A small DC motor drives a toy's gear train through a right-angle mesh. We need the pinion on its shaft. Distances run forward from the motor's front face, in mm.

- Shaft: 2.0 across, knurled to 2.14 over the crests, ends at 10. The motor's bearing boss reaches to 1.5 and a wall in front of the motor to 1.7.
- Mating crown gear: 30 face teeth, module 0.5, 20°, cut for a 10-tooth pinion with a profile shift of +0.25. The teeth lie between 6.0 and 7.2; their roots are 3.25 from the shaft's axis.
- Housing round the pinion: 7.4 bore.
- Torque 0.65 mN m at 5,700 rpm, 2.9 mN m stalled.
- Greased, indoors, and quiet enough for a living room.
- 200,000 a year.

Stalled, the motor puts 2.9 mN m / 2.5 mm = 1.2 N on a tooth, which is little. Noise and wear matter more, so the pinion is moulded in acetal, which runs quietly against a plastic crown.

The ten teeth and their shift follow from the crown. The shift also thickens the roots, which a 10-tooth gear needs. The tips come to 6.15 mm across and clear the crown's roots by 0.17 mm.

The mesh is only 1.2 mm wide, but the pinion is 5 mm long. The length is for the press fit, and it lets the pinion cover the mesh without exact placing on the shaft. The bore is 1.95 mm, so the knurl bites 0.19 mm on the diameter. About 1 mm of wall remains under the tooth roots to hold that grip. One end of the bore is widened to start on the shaft.

The model, in build123d:

```python
"""Motor pinion. z = 0 is its rear end, 3.4 mm in front of the motor's front face; +z points forward."""

import math
from build123d import *

MODULE = 0.5
BACKLASH = 0.1
MOTOR_TEETH = 10
SHIFT = 0.25  # profile shift, in modules
PRESS_D = 1.95


def cos(degrees):
    return math.cos(math.radians(degrees))


def turned(outline, plane=Plane.XY):
    """An outline of (radius, height) revolved about the plane's normal, with its seam on the +y side."""
    face = Face(Wire.make_polygon([(0, r, h) for r, h in outline]))
    return plane * Solid.revolve(face, 360, Axis.Z)


def involute(angle):
    return math.tan(angle) - angle


def half_tooth(teeth, shift, r, module):
    """Half the angle (radians) that a 20 degree involute tooth fills at that radius."""
    pressure, pitch = math.radians(20), module * teeth / 2
    thickness = module * (math.pi / 2 + 2 * shift * math.tan(pressure)) - BACKLASH / 2
    return thickness / (2 * pitch) + involute(pressure) - involute(math.acos(min(pitch * math.cos(pressure) / r, 1)))


def spur(teeth, shift, z, width, turn=0.0, module=MODULE):
    """A spur gear with a tooth on +x, turned on by that many pitches."""
    pitch, half = module * teeth / 2, lambda r: half_tooth(teeth, shift, r, module)
    root, tip = pitch + module * (shift - 1.25), pitch + module * (shift + (0.9 if shift > 0 else 1))
    foot = max(pitch * cos(20), root)
    at = lambda r, a: Vector(r * math.cos(a), r * math.sin(a), z)
    edges = []
    for k in range(teeth):
        mid, step = 2 * math.pi * (k + turn) / teeth, 2 * math.pi / teeth
        for way in (-1, 1):
            edges.append(Edge.make_three_point_arc(*[at(r, mid + way * half(r)) for r in (foot, (foot + tip) / 2, tip)]))
            if foot > root:
                edges.append(Edge.make_line(*[at(r, mid + way * half(foot)) for r in (root, foot)]))
        top, low = half(tip), half(foot)
        edges += [Edge.make_line(at(tip, mid - top), at(tip, mid + top)), Edge.make_line(at(root, mid + low), at(root, mid + step - low))]
    return Solid.extrude(Face(Wire.combine(edges)[0]), (0, 0, width))


def bore(d, z0, z1):
    """A bore with a lead-in at its lower end."""
    return turned([(0, z0), (d / 2 + 0.2, z0), (d / 2, z0 + 0.3), (d / 2, z1), (0, z1)])


with BuildPart() as pinion:
    add(spur(MOTOR_TEETH, SHIFT, 0, 5))
    add(bore(PRESS_D, 0, 5), mode=Mode.SUBTRACT)

result = pinion.part
```
